- Four of these hold the skins of a sail's hinged flap apart, so 80 a year are needed.
- All positions are from the flap's hinge pin, with x towards the leading edge. The nose is at x = 22 and the chord is 320 mm. The section is 41 mm thick at x = −70 and tapers to a 1.5 mm tail.
- Two 1.4 mm ASA skins meet at nose and tail. A 1 mm strip inside the nose laps both for 14 mm.
- An aluminium tube of 25 mm runs through all the ribs at x = −70. The skins are fixed to it near the foot only, and in the sun they lengthen several millimetres more than it does.
- The flap is stowed on its side with its trailing edge uppermost, and then submerged. No air may stay in it.
- The wind load on a rib is some tens of newtons, in salt air.

Stowing decides the least obvious hole. The flap lies with its tail up, so trapped air gathers there. A 5 mm hole at x = −244 lets it pass from bay to bay. The rib is still about 15 mm high at that point. The hole can't empty the 48 mm of tail above it. That air passes through the gap between the rib's cut-off end and the skins, which is 10 mm long and 3.4 mm high at the rib, so no glue may fill it.

The tube passes at the thickest part of the section, through a 25.2 mm hole. It isn't glued, so the rib travels with the skins as they lengthen. There is also a 12 mm hole at x = −130.

The rib is laser cut from 6 mm ASA. It glues to ASA skins, expands with them, and its edge is wide enough for the joint. That edge sits 1.5 mm inside the outer section, for skin and glue. It drops to 2.6 mm round the nose, where the inner strip lies. The last 14 mm of the tail are cut off, since the rib would be under 4 mm high there.

CAD program (FreeCAD, mm):

```python
"""Flap rib."""

import math
import FreeCAD as App
import Part
from FreeCAD import Vector

BOND = 0.2  # glue line
FLAP_FOIL = (320, ((6, 40), (45, 17), (140, 4.5), (560, 0)))  # chord; radius and end slope of each arc up to the crest
FLAP_NOSE = 22
SKIN = 1.4
RIB = 6
SPAR_D = 25
SPAR_X = -70
NOSE_STRIP, NOSE_LAP = 1, 14  # it laps both skins inside the leading edge: thickness, reach along the chord
TAIL_VENT = (-244, 0, 5)
SIDES = (1, -1)  # port, starboard


def polar(radius, angle):
    return radius * math.cos(math.radians(angle)), radius * math.sin(math.radians(angle))


def foil_arcs(foil):
    """Centre, radius and the two slopes of each arc of a half section; the nose is at the origin, the tail towards -x."""
    (chord, nose), x, y, slope, arcs = foil, 0, 0, 90, []
    for radius, end in nose:
        centre = Vector(x, y, 0) - Vector(*polar(radius, 90 - slope))
        arcs.append((centre, radius, slope, end))
        crest = centre + Vector(*polar(radius, 90 - end))
        x, y, slope = crest.x, crest.y, end
    fall = y - 0.75
    radius = ((chord + x) ** 2 + fall ** 2) / (2 * fall)
    arcs.append((Vector(x, y - radius, 0), radius, 0, -math.degrees(math.asin((chord + x) / radius))))
    return arcs


def foil_side(foil, nose, inset, side=1):
    """One side of a section, inset under the outer face, up to where it meets the other: three points on each arc."""
    arcs = []
    for centre, radius, a, b in foil_arcs(foil):
        if b < 0:
            b = max(b, -math.degrees(math.acos(-centre.y / (radius - inset))))
        spots = [centre + Vector(*polar(radius - inset, 90 - slope)) for slope in (a, (a + b) / 2, b)]
        arcs.append([Vector(nose + p.x, side * p.y, 0) for p in spots])
    return arcs


def foil_face(foil, nose, inset):
    a, b = [foil_side(foil, nose, inset, side) for side in SIDES]
    tip = (b[0][2], a[0][0], a[0][2])  # a single arc round the nose
    arcs = [tip] + a[1:] + b[:0:-1]
    return Part.Face(Part.Wire([Part.Arc(*spots).toShape() for spots in arcs]))


SPAR_HOLE = (SPAR_X, 0, SPAR_D + BOND)
foil = FLAP_FOIL
nose = FLAP_NOSE
holes = [SPAR_HOLE, (-130, 0, 12)]

plate = foil_face(foil, nose, SKIN + BOND / 2).extrude(Vector(0, 0, RIB))

lap = NOSE_LAP + 0.5
rebate = Part.makeBox(2 * lap, 100, RIB, Vector(nose - lap, -50, 0))
rebate = rebate.cut(foil_face(foil, nose, SKIN + BOND + NOSE_STRIP).extrude(Vector(0, 0, RIB)))

tail = Part.makeBox(28, 20, RIB, Vector(nose - foil[0] - 14, -10, 0))
cuts = [rebate, tail]
for x, y, d in (*holes, TAIL_VENT):
    cuts.append(Part.makeCylinder(d / 2, RIB, Vector(x, y, 0)))

result = plate.cut(cuts)
Part.show(result)
```
